The rear half of a low warehouse robot needs a cover over its battery and electronics.

Datum: the floor under the robot's centre, y forward, mm.
- Stands over a chassis band 59 high: rear arc of radius 309, sides at x ±239, corners R80.
- Four M6 posts, tops 197 high, at (±165, −42) and (±189, −178).
- A light strip 14 wide, centred on y = 0, parts it from the front cover.
- Clears a lifting hood reaching x ±130.5 and y −167.5, and wheel arches about an axle 82.5 high at y = 0, which taper from radius 111 at x ±222.5 to 99 at x ±249.
- Leaves open: a charge plate 152 × 60, centred 78 high; two stop recesses 48 wide, centred 81 high, 35.5° either side of the rear.
- Holds a lamp 84 × 25 on each side at y −172, 79.5 high.
- A deck turns 210 above the floor; cover and screw heads stay below 207.
- Comes off upward. Indoor use, 300 a year.

This is a large shell with one visible side and no structural load, and at 300 a year a one-sided forming tool is enough. So it is vacuum formed from ABS with a 3 mm wall and 1° of draft, then routed.

The openings for the charge plate, the stop recesses and the wheel arches all run out through the lower edge. Closed openings would catch on those parts when the cover is lifted. In the walls, only the lamp openings are closed, because the lamps stay with the cover.

The hood's opening is 2.5 mm larger all round than the hood. The lower edge stops 0.5 mm above the band. Beside the wheel arches the gap is too small as drawn: 135 mm above the floor the wall's inner face is at x ±234.7, where the arch's radius is 111 − 12.2 × 12 / 26.5 = 105.5 mm, the same as the opening's. A formed and routed cover can touch there, so `ARCH_CUT_LOW` must grow from 105.5 to 106, which leaves the 0.5 mm that the opening has over the arch's crown. At each post the top is dished 3 mm, so a 1.6 mm washer and a 3.3 mm button head end 204.9 mm above the floor, 5 mm under the deck. The 7 mm screw holes leave room to centre the cover. A shoulder between 140 and 158 mm and a sloping eave break up the tall wall, with their creases rounded.

The part in build123d (millimetres):

```python
"""Rear cover."""

import functools
import math
from build123d import *

BODY_R, BODY_W, BODY_CORNER = 309, 239, 80
BAND_Z = 59
SHOULDER_Z = 140
LEDGE_Z = 158
EAVE_Z = 193
TOP_Z = 203
UPPER_R, UPPER_W, UPPER_CORNER, EAVE = 298, 225, 70, 10
REAR_FLAT = 298
SEAM = 7
GAP = 0.5
BLEND = 8
FLAT_BLEND = 7
DIMPLE_R = 10
DIMPLE_DEPTH = 3
WALL = 3
DRAFT = 1
WELL_W, WELL_REAR, WELL_FRONT, WELL_CORNERS = 133, 170, 156, (62, 52)  # opening for the lift
REAR_POSTS = [(s * x, y) for x, y in ((165, -42), (189, -178)) for s in (1, -1)]
ARCH_CUT_LOW = 105.5
ARCH_CUT_HIGH = 111.5
LAMP_Y, LAMP_Z, LAMP_L, LAMP_H, LAMP_CORNER = 172, 79.5, 84, 25, 6
NICHE_ANGLE = 35.5
NICHE_Z = 81
NICHE_R = 25
NOTCH_Z = 43
CHARGE_W = 152
CHARGE_H = 60
CHARGE_Z = 78
AXLE_Z = 82.5
WHEEL_X = 205
CLEAR = {3: 3.4, 4: 4.5, 5: 5.5, 6: 6.6, 8: 9}
UP = (Align.CENTER, Align.CENTER, Align.MIN)
LEAN = math.tan(math.radians(DRAFT))
SIDES = (1, -1)


def level(points, z):
    return [(x, y, z) for x, y in points]


def rounded(points):
    """A polygon from (x, y) or (x, y, corner radius)."""
    with BuildSketch() as outline:
        with BuildLine():
            Polyline([p[:2] for p in points], close=True)
        make_face()
        for x, y, radius in (p for p in points if len(p) == 3):
            fillet(outline.vertices().sort_by_distance((x, y, 0))[0], radius)
    return outline.sketch


def both_sides(half):
    """A symmetric list of corners from its right half."""
    return half + [(-p[0], *p[1:]) for p in reversed(half)]


def plan(radius, half_width, corner, z=0.0, apex=None):
    """The body's outline at a height: two arcs, two flat sides and four round corners."""
    apex = apex or radius
    with BuildSketch(Plane.XY.offset(z)) as outline:
        Rectangle(2 * half_width, 2 * apex + 2)
        for way in SIDES:
            with Locations((0, way * (apex - radius))):
                Circle(radius, mode=Mode.INTERSECT)
        fillet([v for v in outline.vertices() if abs(abs(v.X) - half_width) < 0.01], corner)
    return outline.sketch


def tiers(rows, wall, blends=()):
    """A solid through rows of (z, end radius, half width, corner radius, apex), a wall inside them, with its creases blended."""
    rises = [math.atan2(a[2] - b[2] + a[4] - b[4], 2 * (b[0] - a[0])) for a, b in zip(rows, rows[1:])]
    sections, creases = [], []
    for (z, radius, half_width, corner, apex), below, above in zip(rows, [rises[0], *rises], [*rises, math.pi / 2]):
        mitre = wall / math.cos((above - below) / 2)
        inset, drop = mitre * math.cos((above + below) / 2), mitre * math.sin((above + below) / 2)
        sections.append(plan(radius - inset, half_width - inset, corner - inset, z - drop, apex - inset))
        creases.append((z - drop, above > below))
    with BuildPart() as part:
        loft(sections, ruled=True)
        for (z, outward), blend in zip(creases, blends):
            if blend:
                fillet(part.edges().filter_by(lambda e: abs((e @ 0).Z - z) + abs((e @ 1).Z - z) < 0.01), blend - wall if outward else blend + wall)
    return part.part


def skirt_row(z, inset=0.0):
    inset += (z - BAND_Z) * LEAN
    return z, BODY_R - inset, BODY_W - inset, BODY_CORNER - inset, BODY_R - inset


def upper_row(z, radius, apex):
    inset = EAVE if z == TOP_Z else (z - EAVE_Z) * LEAN
    return z, radius - inset, UPPER_W - inset, UPPER_CORNER - inset, apex - inset


def dimples(places, z, wall, depth=DIMPLE_DEPTH):
    """Screw recesses in a level face."""
    grow = wall * math.tan(math.atan2(depth, 2) / 2)
    with BuildPart() as part:
        with Locations(level(places, z - depth - wall)):
            Cone(DIMPLE_R - 2 + grow, DIMPLE_R + 2 + grow, 2 * depth, align=UP)
    return part.part


@functools.cache
def rear_skin(wall=0.0):
    rows = [skirt_row(NOTCH_Z), skirt_row(SHOULDER_Z), *(upper_row(z, UPPER_R, UPPER_R) for z in (LEDGE_Z, EAVE_Z, TOP_Z))]
    with BuildPart() as part:
        add(tiers(rows, wall, (0, BLEND, BLEND, BLEND, BLEND)))
        split(bisect_by=Plane((0, wall - REAR_FLAT, BAND_Z), z_dir=(0, 1, -LEAN)))
        flat = part.faces().filter_by(GeomType.PLANE).sort_by(Axis.Y)[0]
        fillet([e for e in flat.edges() if e.center().Z > NOTCH_Z + 1], FLAT_BLEND - wall)
        split(bisect_by=Plane.XZ.offset(-2 * SEAM))
        add(dimples(REAR_POSTS, TOP_Z, wall), mode=Mode.SUBTRACT)
    return part.part


def arch_cut():
    """The covers' opening round a wheel arch, in y and z: wider where the wall steps in, straight below the axle so that they lift off."""
    low, high = [(math.sqrt(r ** 2 - (z - AXLE_Z) ** 2), z) for r, z in ((ARCH_CUT_LOW, SHOULDER_Z - 5), (ARCH_CUT_HIGH, LEDGE_Z - 4))]
    with BuildSketch() as outline:
        with BuildLine():
            Polyline([(ARCH_CUT_LOW, AXLE_Z), (ARCH_CUT_LOW, NOTCH_Z), (-ARCH_CUT_LOW, NOTCH_Z), (-ARCH_CUT_LOW, AXLE_Z)])
            ThreePointArc(high, (0, AXLE_Z + ARCH_CUT_HIGH), (-high[0], high[1]))
            for s in SIDES:
                RadiusArc((s * low[0], low[1]), (s * ARCH_CUT_LOW, AXLE_Z), s * ARCH_CUT_LOW)
                Line((s * low[0], low[1]), (s * high[0], high[1]))
        make_face()
    return outline.sketch


def lamp_outline(end, grow=0.0):
    with BuildSketch() as outline:
        with Locations((end * LAMP_Y, LAMP_Z)):
            RectangleRounded(LAMP_L + 2 * grow, LAMP_H + 2 * grow, LAMP_CORNER + grow)
    return outline.sketch


def niche_outline(radius):
    with BuildSketch() as outline:
        with Locations((0, NICHE_Z - NICHE_R)):
            SlotCenterToCenter(2 * NICHE_R, 2 * radius, rotation=90)
    return outline.sketch


def well_outline(inset=0.0):
    rear, front = WELL_CORNERS
    return rounded(both_sides([(WELL_W - inset, inset - WELL_REAR, rear - inset), (WELL_W - inset, WELL_FRONT - inset, front - inset)]))


def charge_opening():
    return rounded(both_sides([(CHARGE_W / 2 + GAP, NOTCH_Z), (CHARGE_W / 2 + GAP, CHARGE_Z + CHARGE_H / 2 + GAP, 5 + GAP)]))


def cover(skin, end, posts):
    """What both covers share: the formed wall, trimmed round the lift, the arches and the lamps."""
    with BuildPart() as part:
        add(skin())
        add(skin(WALL), mode=Mode.SUBTRACT)
        split(bisect_by=Plane((0, end * SEAM, 0), z_dir=(0, end, 0)))
        split(bisect_by=Plane.XY.offset(BAND_Z + GAP))
        extrude(Plane.XY.offset(EAVE_Z) * well_outline(), 2 * EAVE, dir=(0, 0, 1), mode=Mode.SUBTRACT)
        for s in SIDES:
            for outline in (arch_cut(), lamp_outline(end)):
                extrude(Plane.YZ.offset(s * WHEEL_X) * outline, BODY_W, dir=(s, 0, 0), mode=Mode.SUBTRACT)
        with Locations(posts):
            Hole(CLEAR[6] / 2 + 0.2)
    return part.part


with BuildPart() as part:
    add(cover(rear_skin, -1, REAR_POSTS))
    extrude(Plane.XZ * charge_opening(), BODY_R + 1, dir=(0, -1, 0), mode=Mode.SUBTRACT)
    for s in SIDES:
        wall = Plane.XZ.rotated((0, 0, s * NICHE_ANGLE))
        extrude(wall * niche_outline(NICHE_R), BODY_R + 1, dir=wall.z_dir, mode=Mode.SUBTRACT)

result = part.part
```
